- An electromagnetic clutch turns on a robot's drive shaft, but its coil must stand still. This part holds the coil.
- The coil has a 4 mm thick ear with a 20.2 mm hole, 72 mm from the shaft's axis.
- The part stands square on a machine plate, which is the datum. The plate has a 9 mm through hole on the same centre, reachable from its far side.
- Two installations share the part. The ear lies 107 to 111 mm from the plate in one, and 113 to 117 mm in the other.
- The coil must be free to slide along it during assembly.
- Drag on the coil: allow 2 N m, or 28 N at the ear.
- Three per robot, 180 a year, indoors.

A round post does everything here: the ear slides over it, and no angle needs setting. Bright C45 bar of 20 mm fits the 20.2 mm hole as drawn, so only the ends need work on the lathe.

I make it 122 mm long. That leaves 5 mm beyond the ear in the deeper installation and 11 mm in the other, so one length serves both. Chamfers of 1 mm lead the ear on.

One end has an M8 thread, 18 mm deep, for a screw through the plate's 9 mm hole. The other end stays plain. Bending is slight: 28 N × 117 mm = 3.3 N m, or about 4 MPa in a 20 mm bar. The hole sets the diameter, not the load.

The model, in FreeCAD:

```python
"""Clutch stay. Keeps a clutch's coil from turning."""

import FreeCAD as App
import Part
from FreeCAD import Vector

PITCH = {3: 0.5, 4: 0.7, 5: 0.8, 6: 1, 8: 1.25, 10: 1.5, 12: 1.75, 16: 2}
CLUTCH = {"stay": 20, "stay_long": 122}
CENTRE = Vector(0, 0, 0)
UP = Vector(0, 0, 1)


def drilled(body, mouth, d, depth):
    return body.cut(Part.makeCylinder(d / 2, depth, mouth, UP))


def tapped(body, mouth, d, depth):
    """Blind threads, with the tap drill's hole three pitches deeper."""
    body = drilled(body, mouth, round(d - PITCH[d], 1), depth + 3 * PITCH[d])
    return drilled(body, mouth, d, depth)


post = Part.makeCylinder(CLUTCH["stay"] / 2, CLUTCH["stay_long"])
post = post.makeChamfer(1, [e for e in post.Edges if isinstance(e.Curve, Part.Circle)])
post = tapped(post, CENTRE, 8, 18)

result = post.removeSplitter()
Part.show(result)
```
